This gear lets a robot's head tilt: it is clamped on a yoke, and a motor on the head walks an 18-tooth pinion of module 1 round it at 36 mm centres. Springs press it with 750 N on a dry friction washer (28 × 40 × 1.5 mm) against the yoke's ear, so that it slips at 4.5 Nm when somebody pushes the head. It turns on a 10 mm steel axle; from the ear's face there are 8 mm to a bearing's inner ring, 12.9 mm across, which passes the springs' force on, and the ear has a socket of 15.2 × 3 mm round the axle's hole. The wheel must stay in place before the axle is in, and no grease may reach the washer; 50 a year.

Centres of 36 mm and an 18-tooth pinion leave 54 teeth. They are hobbed 6 mm wide in a turned blank of free-cutting brass, which slides on a steel axle without grease. At the slip torque the teeth take 4.5 Nm / 27 mm = 167 N, or about 68 MPa at the root.

A spigot of 15 × 2.5 mm enters the ear's socket and holds the wheel until the axle comes. Round it a step of 27.8 mm centres the friction washer. It is 1 mm high against the washer's 1.5, so it never touches the ear.

On the other side a 12.8 mm boss ends 8 mm from the ear and presses only on the bearing's inner ring; the teeth stop 0.5 mm short of that plane. Spigot, clutch face, rim and bore are turned in one chucking, so that the washer bears evenly and the teeth run true.

CAD program (CadQuery, mm):

```python
"""Tilt wheel. The yoke's face is at z = 0; the lining lies round a step, between it and the teeth."""

from math import acos, cos, pi, radians, sin, tan
import cadquery as cq

LEAD_IN = 0.5
MODULE = 1
BACKLASH = 0.08
TILT_TEETH = 54
YOKE_R = 20
TILT_BEARING = (10, 19, 5)
TILT_GAP, TILT_WHEEL_T, TILT_BOSS = 8, 6, 12.8
TILT_SPIGOT = (15, 2.5)
LINING = (28, 2 * YOKE_R, 1.5)


def gear_outline(teeth, z):
    """Involute teeth at 20 degrees, one of them on +x."""
    pitch = MODULE * teeth / 2
    base, root, tip = pitch * cos(radians(20)), pitch - 1.25 * MODULE, pitch + MODULE
    involute = lambda r: tan(acos(base / r)) - acos(base / r)
    half = lambda r: (pi * MODULE / 2 - BACKLASH) / (2 * pitch) + involute(pitch) - involute(r)
    step = 2 * pi / teeth
    at = lambda r, s, k: (r * cos(k * step + s * half(r)), r * sin(k * step + s * half(r)))
    middle = (root + tip) / 2
    outline = cq.Workplane("XY", origin=(0, 0, z)).moveTo(*at(root, -1, 0))
    for k in range(teeth):
        outline = (
            outline.threePointArc(at(middle, -1, k), at(tip, -1, k))
            .threePointArc(at(tip, 0, k), at(tip, 1, k))
            .threePointArc(at(middle, 1, k), at(root, 1, k))
            .threePointArc(at(root, 0, k + 0.5), at(root, -1, k + 1))
        )
    return outline.close()


LINING_SEAT = (LINING[0] - 0.2, LINING[2] - 0.5)

(spigot, length), (seat, step), face, c = TILT_SPIGOT, LINING_SEAT, LINING[2], LEAD_IN
hub = (
    cq.Workplane("XZ")
    .polyline([(0, -length), (spigot / 2 - c, -length), (spigot / 2, c - length), (spigot / 2, face - step), (seat / 2, face - step), (seat / 2, face),
               (TILT_BOSS / 2, face), (TILT_BOSS / 2, TILT_GAP), (0, TILT_GAP)])
    .close()
    .revolve(360, (0, 0, 0), (0, 1, 0))
)
wheel = (
    gear_outline(TILT_TEETH, face)
    .extrude(TILT_WHEEL_T)
    .union(hub)
    .faces(">Z")
    .workplane(origin=(0, 0, TILT_GAP))
    .hole(TILT_BEARING[0])
)
wheel = wheel.faces("<Z").edges(cq.selectors.RadiusNthSelector(0)).chamfer(LEAD_IN)

result = wheel
```
